Riders' hands differ, so a clutch lever's rest position has to be adjustable. This screw is the stop that the lever's heel comes back to. Measure from the outer face of the bracket's boss: there are 7 mm of M6 thread behind it, and at the outermost rest the heel lies 19.5 mm in. Moving the heel in by 1 mm covers the useful range.

A thin M6 nut, 3 mm high, locks the screw against the boss and needs room to be slackened. With a cable set too tight, the heel can push with 1 kN. The rider's toolkit has an 8 mm spanner. The tip rubs on an aluminium lever, in mud and rain. We'll need 20,000 a year, at the price of an ordinary screw.

An ordinary cold-headed screw does this job. In C10C steel with a rolled M6 thread it carries the 1 kN with about 1,000 / 18 = 56 MPa in its core, so it needs no hardening. Zinc plating deals with the rain; the thread is made 0.1 mm under size to leave room for it.

The shank is 29 mm long. With the tip on the heel, 19.5 mm in, that leaves 9.5 mm outside the boss: 3 mm for the locknut and about 6.5 mm to back it off and to screw further in.

The thread runs to within 1 mm of the head, so the nut can travel nearly the whole way. The tip tapers to a small flat, which starts easily in the thread and puts no sharp thread edge on the lever. The head is an 8 mm hexagon, 3.8 mm high, for the rider's spanner.

The part in FreeCAD (millimetres):

```python
"""Reach screw; z = 0 is the underside of its head, not the boss's face, and the tip points to -z."""

import math

import FreeCAD as App
import Part
from FreeCAD import Vector

M6 = 6
THREAD_PLAY = 0.1  # male threads are made so much under size, and come out 6g once plated
BLANK_R = (M6 - 0.65 - THREAD_PLAY) / 2  # of a rolled M6 thread
REACH_L = 29
REACH_HEX = 8
REACH_HEAD_H = 3.8


def turned(*corners):
    """A round body about z from its corners: (r, z)."""
    points = [Vector(r, 0, z) for r, z in corners]
    profile = Part.Face(Part.makePolygon(points + points[:1]))
    return profile.revolve(Vector(0, 0, 0), Vector(0, 0, 1), 360)


def hex_head(flats, height):
    """A chamfered hexagon that stands on z = 0."""
    corner_r = flats / math.cos(math.pi / 6) / 2
    points = [
        Vector(corner_r * math.cos(i * math.pi / 3), corner_r * math.sin(i * math.pi / 3), 0) for i in range(6)
    ]
    head = Part.Face(Part.makePolygon(points + points[:1])).extrude(Vector(0, 0, height))
    return head.common(
        turned((0, 0), (0.6 * flats, 0), (0.6 * flats, height - 0.07 * flats), (0.48 * flats, height), (0, height))
    )


screw = hex_head(REACH_HEX, REACH_HEAD_H).fuse(
    turned((0, 0), (0, -REACH_L), (1, -REACH_L), (M6 / 2, 0.8 - REACH_L), (M6 / 2, -1), (BLANK_R, -1), (BLANK_R, 0))
).removeSplitter()

result = screw
Part.show(result)
```
